The operator aims a coolant jet by swivelling a tube. This ball is the tube's joint in a fixed block.

All positions are from the ball's centre, outward positive:
- Seat: a 12 mm round-bottomed socket, with the block's face at +2.5 mm. A 5 mm passage feeds it from below.
- O-ring 8 × 1.5 in an 11 mm recess, its floor at −5 mm. The ball presses on it.
- A countersunk M5 screw, 9.4 mm to the side, clamps the ball with the cone of its head.
- Tube: 5 mm outside, 3 mm bore, joined for good.
- Swivel: 14° every way, and full turns.
- Coolant at 20 bar pushes outward on the 11 mm recess with about 190 N.
- Flow through the ball must not be tighter than the tube.

Needed: 600 a year.

Brazing is simplest between like metals, and coolant rules out plain steel, so 304 suits both ball and tube. The ball is drilled and turned from bar in one chucking, then polished where it slides on the O-ring.

At 11.96 mm it has 0.04 mm of play in the socket and swivels before it is clamped. The bore is 3.5 mm, wider than the tube's 3 mm. A 5.1 mm seat leaves 0.05 mm round the tube for the braze. It starts 1 mm below the centre and is 6.2 mm deep, which supports the tube well past the middle.

The outer flat at +5.2 mm gives the seat a square mouth, with a rim about 0.4 mm thick. A second flat lies at −5.6 mm, where the bore opens to the passage.

The part in CadQuery (millimetres):

```python
"""Nozzle ball."""

import cadquery as cq

BALL_D = 12
BALL_PLAY, BALL_FLAT, BALL_BACK, BALL_BORE, TUBE_SEAT, TUBE_SUNK = 0.04, 5.2, 5.6, 3.5, 5.1, 1

result = (
    cq.Workplane("XY")
    .sphere((BALL_D - BALL_PLAY) / 2)
    .intersect(
        cq.Workplane("XY", origin=(0, 0, -BALL_BACK))
        .box(BALL_D, BALL_D, BALL_BACK + BALL_FLAT, centered=(True, True, False))
    )
    .cut(cq.Workplane("XY").circle(BALL_BORE / 2).extrude(BALL_D, both=True))
    .cut(cq.Workplane("XY", origin=(0, 0, -TUBE_SUNK)).circle(TUBE_SEAT / 2).extrude(BALL_D))
)
```
